In a prosthetic foot, the heel strut passes the force of heel strike, 1,230 N parallel to the shin, from a soft cushion up to the ankle adapter. The datum is the point where the shin's axis meets the adapter's flat underside. That underside reaches from 5.5 mm ahead to 21.5 mm behind and is 30 mm wide. Two M8 bolts, 14.5 mm behind and 7.5 mm to each side, clamp the strut and, beneath it, a steel leaf spring that ends 23.4 mm behind, runs forward and bends up against the strut's front edge at toe-off. The cushion is 30 mm square, its top centred 38 mm behind and 56 mm below; it has two 6 mm pegs, 19 mm apart fore and aft and 3 mm long. The foot's shell leaves room to 65 mm behind. 1,500 struts a year.

Seen from the side, the strut is a flange, a slanting web and a seat, the same all across. So it is extruded in 7075, sawn 32 mm wide and drilled.

The flange is 7 mm thick. Where it leaves the adapter's rear edge it bears 1,230 N × 16.5 mm / (32 × 7² / 6) = 78 MPa. From there the web slants down to the seat and tapers from about 6.5 to 3.5 mm, as the lever shrinks toward the cushion. Blends of 3 mm ease its corners.

The flange's front underside is rounded with a 15 mm radius, so the leaf spring rolls onto it and is not bent over a sharp edge.

The seat is a channel with a 3 mm roof. Lips of 1.5 mm, reaching 3 mm down, hold the cushion fore and aft, and two 6 mm holes take its pegs. The bolt holes have 0.6 mm of play.

The part in FreeCAD (millimetres):

```python
"""Heel strut."""

import math
import FreeCAD as App
import Part
from FreeCAD import Vector


def sin(degrees):
    return math.sin(math.radians(degrees))


def cos(degrees):
    return math.cos(math.radians(degrees))


FOOT_BOLTS = [(14.5, -7.5), (14.5, 7.5)]
FOOT_BOLT_D = 8
STRUT_W, STRUT_H, STRUT_FLANGE, STRUT_SHOULDER, STRUT_WEB, STRUT_BLEND = 32, 56, 7, (26.5, 32), 3.5, 3
STRUT_SEAT_T, STRUT_LIP, STRUT_NOSE, STRUT_NOSE_R, STRUT_NOSE_TURN = 3, (1.5, 3), -3, 15, 12  # the leaf spring bends round the nose
CUSHION_X = 38
CUSHION_W = 30
CUSHION_PEG_D = 6
CUSHION_PEGS = 19
SIDES = (-1, 1)

CUSHION_SEAT = Vector(CUSHION_X, 0, -STRUT_H)


def fillet_corners(shape, corners, radius):
    """Round the edges that run along y through the given (x, z) corners."""
    points = [Vector(x, 0, z) for x, z in corners]
    edges = [e for e in shape.Edges if any(e.CenterOfMass.distanceToPoint(p) < 0.001 for p in points)]
    return shape.makeFillet(radius, edges)


def strut_body():
    """A flange for the bolts, a slanting web, and a channel for the cushion."""
    (lip, deep), half, roof = STRUT_LIP, CUSHION_W / 2, STRUT_SEAT_T - STRUT_H
    side_of_channel = [(STRUT_WEB / 2, roof), (half + lip, roof), (half + lip, -STRUT_H - deep), (half, -STRUT_H - deep), (half, -STRUT_H)]
    channel = [(CUSHION_X + side * x, z) for side in SIDES for x, z in side_of_channel[::-side]]
    front, rise = STRUT_NOSE - STRUT_NOSE_R * sin(STRUT_NOSE_TURN), STRUT_NOSE_R * (1 - cos(STRUT_NOSE_TURN))
    nose, neck, shoulder = [(front, 0), (front, rise - STRUT_FLANGE)], (STRUT_SHOULDER[0], -STRUT_FLANGE), (STRUT_SHOULDER[1], 0)

    corners = [(STRUT_NOSE, -STRUT_FLANGE), neck, *channel, shoulder, *nose]
    points = [Vector(x, -STRUT_W / 2, z) for x, z in corners]
    half_turn = STRUT_NOSE_TURN / 2
    middle = Vector(
        STRUT_NOSE - STRUT_NOSE_R * sin(half_turn),
        -STRUT_W / 2,
        STRUT_NOSE_R * (1 - cos(half_turn)) - STRUT_FLANGE,
    )
    bend = Part.Arc(points[-1], middle, points[0]).toShape()
    section = Part.Face(Part.Wire([*Part.makePolygon(points).Edges, bend]))
    body = section.extrude(Vector(0, STRUT_W, 0))

    for corners, radius in (([neck, channel[0], channel[-1], shoulder], STRUT_BLEND), (nose + channel[1:-1], 0.5)):
        body = fillet_corners(body, corners, radius)
    return body


holes = [
    Part.makeCylinder(FOOT_BOLT_D / 2 + 0.3, STRUT_FLANGE, Vector(x, y, -STRUT_FLANGE))
    for x, y in FOOT_BOLTS
]
holes += [
    Part.makeCylinder(CUSHION_PEG_D / 2, STRUT_SEAT_T + 1, CUSHION_SEAT + Vector(side * CUSHION_PEGS / 2, 0, 0))
    for side in SIDES
]
strut = strut_body().cut(holes)

result = strut
Part.show(result)
```
